- Presses a lid on to a full paper cup with a 90 mm rim. The force must go into the lid's rim; its middle must stay untouched.
- Sits on the rod of a linear actuator that points down. Datum: the rod's shoulder, 12 mm across. Below it is an M8 thread, 16 mm long.
- Force 100 N, at most 150 N. Stroke 65 mm.
- An upright wall stands 48 mm from the rod's axis along the whole stroke. The actuator's flange is 9 mm above the shoulder. Up to 25 mm below the shoulder is free.
- Touches drinking lids; steam, splashes and frequent wiping.
- Quantity: 150 a year.

A round rim and a round rod call for a turned disc. Acetal is smooth, takes up little water and won't scratch lids, and it holds an M8 thread well enough for 150 N.

The disc is 92 mm across. That covers the 90 mm rim with a little to spare and stays 2 mm from the wall. Its underside has a recess 3 mm deep that widens from 78 to 82 mm at the face. Only the flat ring from 82 to 90 mm presses, right over the cup's rim, and the middle of a flat lid stays free. The recess doesn't clear a raised sip lid: its middle commonly stands about 10 mm above its rim, 7 mm more than the recess is deep, and would take the force. The kiosk must therefore be stocked with flat lids, whose middle rises less than 3 mm above the rim. At 150 N the ring's 1,081 mm² carry 0.14 MPa. The recess's sloping edge also helps to wipe it clean.

The height is 20 mm. Above the recess 17 mm are left for the thread, so the rod's 16 mm go in fully and end 1 mm short of the recess. The top seats on the rod's shoulder. The outer edges are chamfered by 1 mm.

CAD program (FreeCAD, mm):

```python
"""Press pad. z = 0 is the face that presses, and z points up; the rod's shoulder, the brief's datum, lies at z = 20."""

import FreeCAD as App
import Part
from FreeCAD import Vector


def turned(profile):
    """Revolves a profile of (diameter, z) about the z axis."""
    points = [Vector(d / 2, 0, z) for d, z in profile]
    face = Part.Face(Part.makePolygon(points + points[:1]))
    return face.revolve(Vector(0, 0, 0), Vector(0, 0, 1), 360)


ANVIL_D = 92
PAD_H = 20
PAD_PROFILE = [(8, 3), (78, 3), (82, 0), (ANVIL_D - 2, 0), (ANVIL_D, 1), (ANVIL_D, PAD_H - 1), (ANVIL_D - 2, PAD_H), (8, PAD_H)]

result = turned(PAD_PROFILE)
Part.show(result)
```
